A gravity roller conveyor for food plants has a rail along each side, 1,524 mm long. We need 1,200 a year, all alike for left and right. Heights are from the underside, lengths from either end, and depths outward from the roller-side face.

- Rollers: twenty sprung hexagon axles, 11.11 mm across flats, 47.5 mm up, the first at 38.1 mm and then every 76.2 mm. Users may re-space them in 38.1 mm steps. Axles push through from the roller side.
- Roller tops are 68.2 mm up and must clear the rail by 4 mm.
- Stand bolts, M8 or 3/8 in, come from below at 63.5 and 190.5 mm, 17.5 mm deep.
- A joint plate lies against the outer side, 5 to 38 mm up, with an M8 bolt at 42.5 mm, 18 mm up.
- Load: 2,765 N spread along the rail, held at the outer stand bolts. Sag: 4 mm at most.
- Daily washdown with mild detergent, no coating.

The rail is a beam that needs a flat upright face for the axles and a foot for the stand bolts. A channel in 2.5 mm 304 sheet gives both, laser-cut flat and bent twice.

It is 63.5 mm high, which leaves 4.7 mm under the roller tops. The weakest section, at an axle hole, has about 4,270 mm³. The 439 N m at mid-length gives 103 MPa there and about 3.2 mm of sag.

The 25.4 mm flanges face away from the rollers and leave 2.7 mm of metal outside the 10.3 mm stand holes. The inside bend radius is 2.5 mm, so the web is flat from 5 mm up, where the joint plate starts.

The 39 hexagon holes are 11.7 mm across flats, 0.6 mm over the axle, so an axle can enter at a slight tilt. They come every 38.1 mm for re-spacing. Every hole pattern is the same from both ends, so one part serves left and right.

The model, in FreeCAD:

```python
"""Side rail. x = 0 is the roller-side face, z = 0 the underside and y = 0 mid-length, not an end."""

import math

import FreeCAD as App
import Part
from FreeCAD import Vector

ROLLERS, PITCH = 20, 76.2
LENGTH = ROLLERS * PITCH
RAIL_H, RAIL_FLANGE, RAIL_CORNER = 63.5, 25.4, 2
SHEET = 2.5
BEND_R = SHEET
AXLE_Z = RAIL_H - 16
HOLE_AF = 11.7  # roller frame: hexagon holes for a 7/16 in axle, at every half pitch
HOLE_PITCH, HOLES = PITCH / 2, 2 * ROLLERS - 1
STAND_HOLE_D, STAND_HOLE_X = 10.3, 17.5  # for the stands' 3/8 in, 5/16 in or M8 bolts
STAND_HOLE_Y = [side * (LENGTH / 2 - from_end) for side in (-1, 1) for from_end in (63.5, 190.5)]
JOINT_HOLE_D, JOINT_Y, JOINT_Z = 9, 45, 18  # one M8 bolt a side joins two sections; JOINT_Y runs from the end of the rail that carries the joint plate
JOINT_GAP = 2.5  # joined rails stand this far apart: room for the weld that holds the joint plate across its own rail's end
WEB_HOLE_Y = JOINT_Y - JOINT_GAP


def long_edges(shape, x):
    """The edges along the rail at x."""
    return [e for e in shape.Edges if abs(e.CenterOfMass.x - x) < 1e-6 and abs(e.Length - LENGTH) < 1e-6]


rail = Part.makeBox(RAIL_FLANGE, LENGTH, RAIL_H, Vector(0, -LENGTH / 2, 0))
rail = rail.makeFillet(BEND_R + SHEET, long_edges(rail, 0))
corners = [e for e in rail.Edges if abs(e.CenterOfMass.x - RAIL_FLANGE) < 1e-6 and abs(e.Length - RAIL_H) < 1e-6]
rail = rail.makeFillet(RAIL_CORNER, corners)

inside = Part.makeBox(RAIL_FLANGE, LENGTH, RAIL_H - 2 * SHEET, Vector(SHEET, -LENGTH / 2, SHEET))
inside = inside.makeFillet(BEND_R, long_edges(inside, SHEET))
rail = rail.cut(inside)

holes = []
hex_r = HOLE_AF / 2 / math.cos(math.radians(30))
for i in range(HOLES):
    y = (i - (HOLES - 1) / 2) * HOLE_PITCH
    points = [
        Vector(0, y + hex_r * math.cos(math.radians(a)), AXLE_Z + hex_r * math.sin(math.radians(a)))
        for a in range(0, 360, 60)
    ]
    hexagon = Part.Face(Part.makePolygon(points + points[:1]))
    holes.append(hexagon.extrude(Vector(SHEET, 0, 0)))
for side in (-1, 1):  # both ends: one rail serves both sides
    y = side * (LENGTH / 2 - WEB_HOLE_Y)
    holes.append(Part.makeCylinder(JOINT_HOLE_D / 2, SHEET, Vector(0, y, JOINT_Z), Vector(1, 0, 0)))
for y in STAND_HOLE_Y:
    holes.append(Part.makeCylinder(STAND_HOLE_D / 2, SHEET, Vector(STAND_HOLE_X, y, 0)))

result = rail.cut(holes)
Part.show(result)
```
